The mains cable of a 450 W, 115 V pump heater ends in a small box beside the hot boiler. This part is its body; a separate cover closes it. Heights z are from the pump's base, depths from the box's back plane, x from its middle.

- Back: a stay with an M4 thread at x 0, z 55. Two lead tubes with 7.75 mm spigots at x ±10, z 14. A ceramic terminal block, 36 × 18 × 15 mm, on M3 screws at x ±6, z 40.
- Sides: an M16 cable gland on one at depth 18.5, z 62.5. An M4 earth screw on the other at depth 18, z 61.
- Cover: slides on from the front. Inside it is 46.4 mm wide, 79 mm high (centred at z 43.5) and 39 mm deep. A 2.9 mm tapping screw enters each side at depth 34, z 49.5.
- Hands and screwdriver need good access for wiring.
- 400 a year.

Wiring is easiest in a box that opens on more than one face. The body is therefore only a back and two sides, and the cover brings the front, top and bottom.

It is laser cut from 1.5 mm 304 stainless and folded twice, with no welded corners. Every hole is cut in the flat blank and lies clear of the bends. The U is 46 mm wide, 77.8 mm high and 38 mm deep. The cover slides over it with 0.2 mm a side in width and 0.6 mm at top and bottom.

The back has 8 mm holes that locate the lead tubes for welding, 3.4 mm holes for the block and a 5 mm hole for the stay's screw. The sides have a 16.3 mm hole for the gland and a 4.5 mm hole for the earth screw. Each side also has a 2.3 mm pilot, in which the cover's screw cuts its own thread.

The model, in FreeCAD:

```python
"""Terminal box, placed as on the pump: y is measured from the pump's axis.
The back plane lies at y = -67, and depth runs from it toward -y."""

import FreeCAD as App
import Part
from FreeCAD import Vector

COVER_Z = 43.5
BOX_Y, BOX_W, BOX_H, BOX_DEEP, BOX_T = -67, 46, 77.8, 38, 1.5
STAY_Z = 55
STAY_HOLE = 5
COVER_SCREW_Y = -101
COVER_SCREW_Z = 49.5
COVER_PILOT = 2.3
EARTH_Y, EARTH_Z = -85, 61
GLAND_Y = -85.5
GLAND_Z = 62.5
GLAND_HOLE = 16.3
LEAD_X = 10
LEAD_Z = 14
LEAD_SPIGOT = 8
TERMINAL_Z = 40
POLE_PITCH = 12
CLEAR = {3: 3.4, 4: 4.5, 6: 6.6}  # clearance holes
LEADS = [(-LEAD_X, LEAD_Z), (LEAD_X, LEAD_Z)]
TERMINAL_SCREWS = [(-POLE_PITCH / 2, TERMINAL_Z), (POLE_PITCH / 2, TERMINAL_Z)]


def rounded_block(width, depth, length, radius):
    """Block along Y, standing on z = 0, with its two long bottom edges rounded."""
    block = Part.makeBox(width, length, depth, Vector(-width / 2, -length / 2, 0))
    edges = [e for e in block.Edges
             if abs(e.CenterOfMass.y) < 1e-6 and abs(e.CenterOfMass.z) < 1e-6]
    return block.makeFillet(radius, edges)


def channel(width, depth, length, sheet):
    """Folded sheet along Y: the web lies on z = 0 and both flanges stand up."""
    outside = rounded_block(width, depth, length, 2 * sheet)
    inside = rounded_block(width - 2 * sheet, depth, length + 2, sheet)
    return outside.cut(inside.translated(Vector(0, 0, sheet)))


box = channel(BOX_W, BOX_DEEP, BOX_H, BOX_T)
box.Placement = App.Placement(Vector(0, BOX_Y, COVER_Z), App.Rotation(Vector(1, 0, 0), 90))

holes = []
web_holes = [(x, z, LEAD_SPIGOT) for x, z in LEADS]
web_holes += [(x, z, CLEAR[3]) for x, z in TERMINAL_SCREWS]
web_holes.append((0, STAY_Z, STAY_HOLE))
for x, z, d in web_holes:
    holes.append(Part.makeCylinder(d / 2, BOX_T, Vector(x, BOX_Y, z), Vector(0, -1, 0)))

for side, place, d in ((1, (EARTH_Y, EARTH_Z), CLEAR[4]), (-1, (GLAND_Y, GLAND_Z), GLAND_HOLE)):
    out = Vector(side, 0, 0)
    holes.append(Part.makeCylinder(d / 2, BOX_W, Vector(0, *place), out))
    holes.append(Part.makeCylinder(COVER_PILOT / 2, BOX_W, Vector(0, COVER_SCREW_Y, COVER_SCREW_Z), out))

result = box.cut(holes)
Part.show(result)
```
